Design the right-hand wall of a battery machine's equipment housing. It closes the end of a folded deck, and the operator plugs in the mains and isolates the battery through it.

Datum: lower front corner; sizes are rearward, then up.
- Deck outline to close: (0, 267), (65, 300), back to 515, then down, with a 50 mm radius at the top rear bend. The deck is steel, 3 thick.
- Wheel arch at the lower rear: the lower edge is level to 378, slopes up to 30 at 400 and stays at 30 to the rear.
- Mains inlet, IEC C14 with fuse drawer: centre (60, 175), opening 27.5 wide x 31.5 high, two M3 screws 36 apart, fitted from outside.
- Battery isolator: centre (150, 175), 22 mm bush, two M4 screws with nuts, 60 apart.
- Two earth studs are welded to its inner face.
- Hand loads only, indoors. 300 a year.

It is a flat wall with accurate openings, so it is laser-cut from 3 mm S235 and needs no fold. Steel lets the deck and the earth studs be welded straight on.

The outline follows the deck's outer face, with the 50 mm radius at the rear, so the wall covers the deck's cut edge and leaves one outside corner to weld. The lower edge steps up by 30 toward the rear, for the wheel arch.

The inlet opening has 1 mm corner radii. Its two M3 holes are tapped in the sheet: 3 mm gives six turns of thread, enough for hand loads, and the inlet goes in from outside without loose nuts. The isolator gets a 22.3 hole for its bush and two 4.5 clearance holes, since its screws have nuts. Both units sit at one height and 90 apart, so the plug and the isolator's key don't crowd each other.

The part in FreeCAD (millimetres):

```python
"""Switch side. The right side, with the battery isolator and the charger's mains inlet.

x runs rearward from the front edge, and y (the machine's z) up from the floor: the brief's datum is at (0, 280). The outer face is on z = 0.
"""

import math
import FreeCAD as App
import Part
from FreeCAD import Vector

SIDES = (-1, 1)  # left, right
CLEAR = {3: 3.4, 4: 4.5, 5: 5.5, 6: 6.6, 8: 9, 10: 11, 12: 13.5}  # clearance holes
SEAM_Z = 280
DECK_Z = 580
REAR_X = 515
BROW = ((0, 547), (65, DECK_Z))  # the deck's sloping front, x and z
HOUSING_T, DECK_R, ARCH_Z = 3, 50, 310
ISOLATOR, ISOLATOR_HOLES, INLET, INLET_CUT, INLET_HOLES = (150, 455), 60, (60, 455), (27.5, 31.5), 36  # in the right side


def pair(centre, pitch):
    return [(centre[0] + s * pitch / 2, centre[1]) for s in SIDES]


def outline(*corners):
    """A face through corners (u, v), or (u, v, radius) where one is rounded."""
    runs = []
    for k, corner in enumerate(corners):
        a, p, b = (Vector(*corners[(k + j) % len(corners)][:2]) for j in (-1, 0, 1))
        if len(corner) < 3:
            runs.append([p])
            continue
        u, v = (a - p).normalize(), (b - p).normalize()
        half = u.getAngle(v) / 2
        reach = corner[2] / math.tan(half)
        runs.append([p + u * reach, p + (u + v).normalize() * (corner[2] * (1 / math.sin(half) - 1)), p + v * reach])
    edges = []
    for run, following in zip(runs, runs[1:] + runs[:1]):
        if len(run) == 3:
            edges.append(Part.Arc(*run).toShape())
        if (run[-1] - following[0]).Length > 1e-6:
            edges.append(Part.LineSegment(run[-1], following[0]).toShape())
    return Part.Face(Part.Wire(edges))


def rectangle(u0, u1, v0, v1, r):
    return outline((u0, v0, r), (u1, v0, r), (u1, v1, r), (u0, v1, r))


def holes(d, depth, points):
    return [Part.makeCylinder(d / 2, depth, Vector(*p)) for p in points]


def make_housing_side():
    face = outline((0, SEAM_Z), (378, SEAM_Z, 10), (400, ARCH_Z, 10), (REAR_X, ARCH_Z), (REAR_X, DECK_Z, DECK_R), (*BROW[1], 6), BROW[0])
    return face.extrude(Vector(0, 0, HOUSING_T))


(x, z), (w, h) = INLET, INLET_CUT
cuts = [rectangle(x - w / 2, x + w / 2, z - h / 2, z + h / 2, 1).extrude(Vector(0, 0, HOUSING_T))]  # IEC 60320 C14, with fuse drawer
cuts += holes(3, HOUSING_T, pair(INLET, INLET_HOLES))  # M3
cuts += holes(22.3, HOUSING_T, [ISOLATOR])
cuts += holes(CLEAR[4], HOUSING_T, pair(ISOLATOR, ISOLATOR_HOLES))

result = make_housing_side().cut(cuts)
Part.show(result)
```
